The lower half of a round housing that holds a drone's GPS and compass on top of a mast. Heights are from the mast's shoulder; X points aft.

- Mast: 12 mm across at the shoulder, 12.2 mm at 6 mm below it. Above the shoulder is a spigot, 10 mm across and 2 mm high, with a notch 2 mm wide on its front side and a 7.4 mm bore for the lead, which opens into the drone's sealed hull.
- Module: disc 46 mm across, 9 mm high, 27 g, with a lug 4 mm wide that must point forward.
- Lid: 70 mm outside, its rim at +7, with a recess 68 mm across and 1.3 mm deep in the rim.
- The compass must not turn against the mast.
- Load: 10 g on landing, and knocks by hand.
- Salt spray and sun; no magnetic metal.
- 2,500 a year.

The housing must be non-magnetic, stand sun and hold its direction. ASA does the first two, and moulding gives all the locating features in one shot.

A collar 6 mm deep under the floor surrounds the mast with a few hundredths of a millimetre of play, so the joint resists tilting as well as sideways movement. With that play nothing in the shape keeps the dish from lifting off, or spray out of the mast's bore, so collar and shoulder are glued to the mast all round. Three ribs, 1.4 mm at the root, run from the collar out under the 2 mm floor and carry knocks at the rim into the mast.

Direction is set twice. A tooth 1.9 mm wide drops into the mast's notch, and a ring 2 mm high round the module is open only at the front, where the lug goes. Neither part can be fitted turned.

The rim ends in a lip 1.2 mm high and 67.9 mm across, which centres the lid and leaves a step for the bond. This bond too runs all round, since water that gets in under the lid would run down the mast's bore. The outer corner is rounded to 6 mm and the inner one to 4 mm, so the wall stays even.

The part in CadQuery (millimetres):

```python
"""GPS dish."""

import cadquery as cq

STALK_D = 12
STALK_KEY = 2  # a tooth of the dish in a notch of the stalk
COMPASS_D = 46
COMPASS_LUG = 4
PUCK_R = 35
DISH_H = 7
PUCK_WALL = 2
PUCK_COLLAR = 6


def half_section(*points, rounds=()):
    """The section of a round piece through (radius, height) points; rounds: (point, radius)."""
    section = cq.Sketch().polygon([*points, points[0]])
    for point, radius in rounds:
        section = section.vertices(cq.selectors.NearestToPointSelector((*point, 0))).fillet(radius).reset()
    return section


lip = PUCK_R - PUCK_WALL / 2 - 0.05
low, inner = (PUCK_R - 0.2, 0), (PUCK_R - 0.2 - PUCK_WALL, PUCK_WALL)
collar = STALK_D / 2 + 0.03
rib = (
    cq.Workplane("YZ", origin=(collar + 1, 0, 0))
    .polyline([(-0.7, 0), (-0.55, 1 - PUCK_COLLAR), (0.55, 1 - PUCK_COLLAR), (0.7, 0)])
    .close()
    .workplane(offset=PUCK_R - 11 - (collar + 1))
    .polyline([(-0.7, 0), (-0.65, -1), (0.65, -1), (0.7, 0)])
    .close()
    .loft()
)

dish = (
    cq.Workplane("XZ")
    .placeSketch(
        half_section((STALK_D / 2 - 0.95, 0), low, (PUCK_R, DISH_H), (lip, DISH_H), (lip, DISH_H + 1.2),
                     (PUCK_R - PUCK_WALL - 0.05, DISH_H + 1.2), inner, (STALK_D / 2 - 0.95, PUCK_WALL),
                     rounds=[(low, 6), (inner, 6 - PUCK_WALL)])
    )
    .revolve(360, (0, 0, 0), (0, 1, 0))
)
dish = dish.union(
    cq.Workplane("XZ")
    .placeSketch(half_section((collar, 0), (collar + 1.7, 0), (collar + 1.6, -PUCK_COLLAR), (collar + 0.1, -PUCK_COLLAR)))
    .revolve(360, (0, 0, 0), (0, 1, 0))
)
for angle in (20, 140, 260):
    dish = dish.union(rib.rotate((0, 0, 0), (0, 0, 1), angle))
dish = dish.union(
    cq.Workplane("XY", origin=(0.9 - STALK_D / 2, 0, 0))
    .box(2.4, STALK_KEY - 0.1, PUCK_WALL, centered=(True, True, False))
)

# locating ring
ring = (
    cq.Workplane("XY", origin=(0, 0, PUCK_WALL))
    .circle(COMPASS_D / 2 + 1.4)
    .circle(COMPASS_D / 2 + 0.2)
    .extrude(2)
    .cut(
        cq.Workplane("XY", origin=(-COMPASS_D / 2, 0, PUCK_WALL))
        .box(6, COMPASS_LUG + 0.3, 2, centered=(True, True, False))
    )
)

result = dish.union(ring)
```
